This plate is the inboard side of a crawler's track frame. With the outboard plate it carries everything inside the belt. Origin: the front wheel's axis; x to the rear, z up.

- Front wheel's fork: M10 bolts at x 0 and 115, z 0. Both slide 10 forward and 40 back.
- Roller axles: M10 bolts at x 240, 445 and 650, z −53.
- Drive housing: spigot 81.94 at x 864, z 0. It passes 400 N·m to the plate. Its fixings lie on a 104 circle, clear of motor bolts on the horizontal and a grease port on the vertical.
- Two cross beams: M12 threads at x 360 ± 56 and 660 ± 56, z 12 and 44; 10 mm dowels at x 360 and 660, z 28.
- A tie to the outboard plate is welded on, its top at z 65.
- The belt's inner face runs 96 from the line of the end axes.
- Belt pull 3.9 kN; silty water; 120 plates a year.

The plate has to hold many axes in one plane, so it is one flat piece: stainless 304, 10 thick, cut by laser. The drive housing's seat, 82, is milled after welding, because heat would move it.

The outline is a long slot shape with ends of radius 72. That leaves 24 to the belt and gives the tie 7 of land above it for a weld.

Eight M8 threads hold the drive housing. By friction they carry 8 × 8 kN × 0.15 × 0.052 = 499 N·m against 400. They sit at 30° and 60° to either side of the horizontal, which misses motor bolts and grease port.

Two slots, 11 wide with 49 between end centres, give the fork its 50 of travel. The front dowel has a round hole and the rear one a slot 4 longer, so that scatter in the beams' spacing doesn't jam the frame. The M12 holes are 13.5 and leave locating to the dowels.

The part in build123d (millimetres):

```python
"""Inner frame plate, drawn lying flat: x runs to the rear, and y is the height. The front wheel's axis lies at x 420, y 125."""

import math
from build123d import *

SIDES = (-1, 1)
CLEAR = {4: 4.5, 5: 5.5, 6: 6.6, 8: 9, 10: 11, 12: 13.5}
WHEEL_Z = 125
IDLER_Y = 420
BELT_PITCH = 72
BELT_LINKS = 33
TEETH = 9
WHEELBASE = (BELT_LINKS - TEETH) * BELT_PITCH / 2
SPROCKET_Y = IDLER_Y + WHEELBASE
BELT_IN = 96
FRAME_T = 10
FRAME_R = 72
ROLLER_D, ROLLER_YS = 86, (660, 865, 1070)
ROLLER_Z = WHEEL_Z - BELT_IN + ROLLER_D / 2
TAKE_UP, SLACKEN = 10, 40  # travel of the idler, forward and back
FORK_REACH = 115
HOUSING_D = 82
HOUSING_PCD = 104
DRIVE_SCREWS = [s * a for s in SIDES for a in (30, 60, 120, 150)]  # their grip holds the motor's torque; they stand between its bolts and the grease port
BEAM_YS = (780, 1080)
BEAM_BOLTS = [(u, v) for u in (-56, 56) for v in (137, 169)]
BEAM_END_Z = 153
DOWEL_D = 10


def polar(r, angle):
    return (r * math.cos(math.radians(angle)), r * math.sin(math.radians(angle)))


DRIVE_HOLES = [polar(HOUSING_PCD / 2, a) for a in DRIVE_SCREWS]


def frame_outline(housing_holes):
    with BuildSketch() as plate:
        with Locations((IDLER_Y + WHEELBASE / 2, WHEEL_Z)):
            SlotCenterToCenter(WHEELBASE, 2 * FRAME_R)
        with Locations(*[(IDLER_Y + y + (SLACKEN - TAKE_UP) / 2, WHEEL_Z) for y in (0, FORK_REACH)]):
            SlotCenterToCenter(SLACKEN + TAKE_UP - 1, CLEAR[10], mode=Mode.SUBTRACT)
        with Locations(*[(y, ROLLER_Z) for y in ROLLER_YS]):
            Circle(CLEAR[10] / 2, mode=Mode.SUBTRACT)
        with Locations((SPROCKET_Y, WHEEL_Z)):
            Circle(HOUSING_D / 2, mode=Mode.SUBTRACT)
            with Locations(*housing_holes):
                Circle(8 / 2, mode=Mode.SUBTRACT)
    return plate.sketch


with BuildPart() as plate:
    extrude(frame_outline(DRIVE_HOLES), FRAME_T)
    with Locations(*[(y + u, v) for y in BEAM_YS for u, v in BEAM_BOLTS]):
        Hole(CLEAR[12] / 2)
    with BuildSketch():  # a hole and a slot for the beams' dowels
        with Locations((BEAM_YS[0], BEAM_END_Z)):
            Circle(DOWEL_D / 2 + 0.15)
        with Locations((BEAM_YS[1], BEAM_END_Z)):
            SlotCenterToCenter(4, DOWEL_D + 0.3)
    extrude(amount=FRAME_T, mode=Mode.SUBTRACT)

result = plate.part
```
